A squeeze sensor is worn on the palm of a glove, under the closed fingers. This part holds it there.

Datum: z = 0 on the palm's cloth, origin under the sensor's centre.

- Sensor: a hard case, 42 mm (x) × 26 mm (y) with 5 mm corner radii, 11.9 mm high. A key on top stands another 1.4 mm up.
- The key must work through or past this part, under a light squeeze and up to 60 N.
- At the +x end the case has a USB Type-C port, centred on y = 0, z = 7.7, and a charging lamp at y = −7.2. Both must stay in reach and in sight.
- The sensor must not slip out in use, yet be exchangeable without unpicking a seam.
- Worn against the fingers, with sweat. 30,000 a year.

The fingers press on this part all the time, so it should be soft and have no seam on top. I draw it in one piece from 1.5 mm stretch cloth over a heated form. The cloth passes a light squeeze on to the key.

Inside it is 42.4 × 26.4 mm and 13.4 mm high: 0.2 mm round the case and 0.1 mm over the key, so the key is not held down at rest.

The +x end is cut open at x = 19.5, which is 1.5 mm short of the case's end. Port and lamp stay clear. At that cut the cloth already follows the 5 mm corners inward, so the mouth is about 24 mm wide against a 26 mm case. This holds the sensor in use, and the cloth stretches enough to change it. At the lower edge the cloth turns outward into a flat hem 4 mm wide, round the other three sides and up to the mouth, and is sewn to the palm through it. With upright walls alone, only the cloth's 1.5 mm cut edge would meet the palm, too narrow for a seam.

CAD program (CadQuery, mm):

```python
"""Sensor pocket."""

import cadquery as cq

CLOTH = 1.5
HEM_W = 4  # beyond the walls' outer face
SENSOR_L = 42
SENSOR_W = 26
SENSOR_R = 5
SENSOR_H = 11.9
KEY_H = 1.4


def rounded_plate(grow, height):
    return (
        cq.Workplane("XY")
        .rect(SENSOR_L + 0.4 + 2 * grow, SENSOR_W + 0.4 + 2 * grow)
        .extrude(height)
        .edges("|Z")
        .fillet(SENSOR_R + grow)
    )


def pocket_form(grow):
    return (
        rounded_plate(grow, SENSOR_H + KEY_H + 0.1 + grow)
        .faces(">Z")
        .edges()
        .fillet(1 + grow)
    )


def make_sensor_pocket():
    pocket = pocket_form(CLOTH)
    hem = rounded_plate(CLOTH + HEM_W, CLOTH)  # the hem, through which the pocket is sewn to the palm
    pocket = pocket.union(hem).cut(pocket_form(0))
    # open where the charging plug goes in; the cloth reaches round the corners and keeps the sensor in
    opening = (
        cq.Workplane("YZ")
        .workplane(offset=SENSOR_L / 2 - 1.5)
        .rect(2 * SENSOR_W, 4 * SENSOR_H)
        .extrude(SENSOR_L)
    )
    return pocket.cut(opening)


result = make_sensor_pocket()
```
